Near each end of a motion platform's deck, a cross member ties three lengthwise joists to the two side edges. The side edges are 40 mm deep, and their inner faces are 1,620 mm apart. Measured from mid-span, the joists, 80 mm wide and 60 mm deep, butt against it at −330, 70 and 470 mm; two stubs 40 mm deep meet its other side at ±330 mm. All tops lie flush under the deck plate. If riders crowd into a corner, half of the 800 kg payload can bear on the end that reaches 440 mm past the outermost joist. Everything is welded and then painted. Forty are needed a year.

The worst case is the long overhang: 3.9 kN at 440 mm gives 1,730 N m. I choose S235 box tube of 40 × 60 × 4 mm, set upright. Its modulus is 10,700 mm³, so the stress is 161 MPa against a yield of 235 MPa, even if the side edge gives no help.

The 60 mm depth equals that of the joists, so each joist end can be welded over its full height. The width of 40 mm is enough for this moment and keeps the moving deck light.

Square saw cuts at 1,620 mm are the only machining. The piece has no holes, because joists and stubs are welded to its flat sides and the edges to its ends. The edges meet only the upper 40 mm of each end; the 20 mm below them stays open.

CAD program (FreeCAD, mm):

```python
"""Deck header."""

import FreeCAD as App
import Part
from FreeCAD import Vector

DECK_W = 1780
EDGE_TUBE = (80, 40, 6)  # the wall gives a deck screw one diameter of thread
HEADER_TUBE = (40, 60, 4)
DECK_INNER_X = DECK_W / 2 - EDGE_TUBE[0]
TUBE_CORNER = 1.5  # outside radius in walls, EN 10210


def rounded_bar(length, wide, high, radius):
    bar = Part.makeBox(length, wide, high, Vector(-length / 2, -wide / 2, -high / 2))
    long_edges = [e for e in bar.Edges if e.BoundBox.XLength > length / 2]
    return bar.makeFillet(radius, long_edges)


def box_tube(section, length):
    wide, high, wall = section
    outside = rounded_bar(length, wide, high, TUBE_CORNER * wall)
    inside = rounded_bar(length, wide - 2 * wall, high - 2 * wall, (TUBE_CORNER - 1) * wall)
    return outside.cut(inside)


result = box_tube(HEADER_TUBE, 2 * DECK_INNER_X)
Part.show(result)
```
